Two short posts hang a field robot's lower tool bar, 80 mm square with 8 mm corner radii, from clamp plates 152 x 124 mm whose undersides lie 155 mm above the bar's top face. Four M12 bolts come through each plate at 60 mm fore and aft and 45 mm to each side of the post's axis, and must stay clear; an 8 mm vent goes through the plate on that axis. A hoe that strikes a stone pulls back with 2 kN at a point 0.89 m below the posts' upper ends and up to 0.53 m to the side of a post's axis, and either post may have to take all of that alone; the posts work in rain and dust, and two are needed a year.

The stone bends the post with 2 kN x 0.89 m = 1.8 kN m, and the same pull off centre also twists it, so a closed square tube is right. A 60 x 60 x 4 mm section has a modulus of about 14,500 mm³ and sees 123 MPa. The twist, 2 kN x 0.53 m = 1.06 kN m, adds 43 MPa of shear, which makes 144 MPa together. In S355 that leaves a factor of 2.5.

Sixty millimetres just fits the 64 mm flat on top of the bar, so the foot sits without rocking on the corner radii. It also leaves 30 mm to the nearest bolts. The tube is sawn square to 155 mm, welded at both ends and painted. It has no holes of its own: the bar closes the foot, and the air heated by welding leaves through a vent in the plate above.

The part in build123d (millimetres):

```python
"""Drop tube."""

from build123d import *

CUT = Mode.SUBTRACT
WAY = {"x": Vector(1, 0, 0), "y": Vector(0, 1, 0), "z": Vector(0, 0, 1)}


def across(axis, at):
    return {"x": Plane.YZ.offset(at), "y": Plane.XZ.offset(-at), "z": Plane.XY.offset(at)}[axis]


def box_section(w, h, wall, r):
    with BuildSketch() as sketch:
        RectangleRounded(w, h, r)
        RectangleRounded(w - 2 * wall, h - 2 * wall, r - wall, mode=CUT)
    return sketch.sketch


def pad(sketch, axis, start, end, mode=Mode.ADD):
    extrude(across(axis, min(start, end)) * sketch, abs(end - start), dir=WAY[axis], mode=mode)


TOOLBAR = (100, 100, 4, 8)
LOWER_BAR = (80, 80, 4, 8)
DROP_TUBE = (60, 60, 4, 8)


def tube(section, axis, start, end):
    pad(box_section(*section), axis, start, end)


TOOLBAR_Z = 1270
LOWER_BAR_Z = 1010
BAR_CLAMP_T = 15
DROP_Z = LOWER_BAR_Z + LOWER_BAR[1] / 2
DROP_LENGTH = TOOLBAR_Z - TOOLBAR[1] / 2 - BAR_CLAMP_T - DROP_Z

with BuildPart() as part:
    tube(DROP_TUBE, "z", 0, DROP_LENGTH)

result = part.part
```
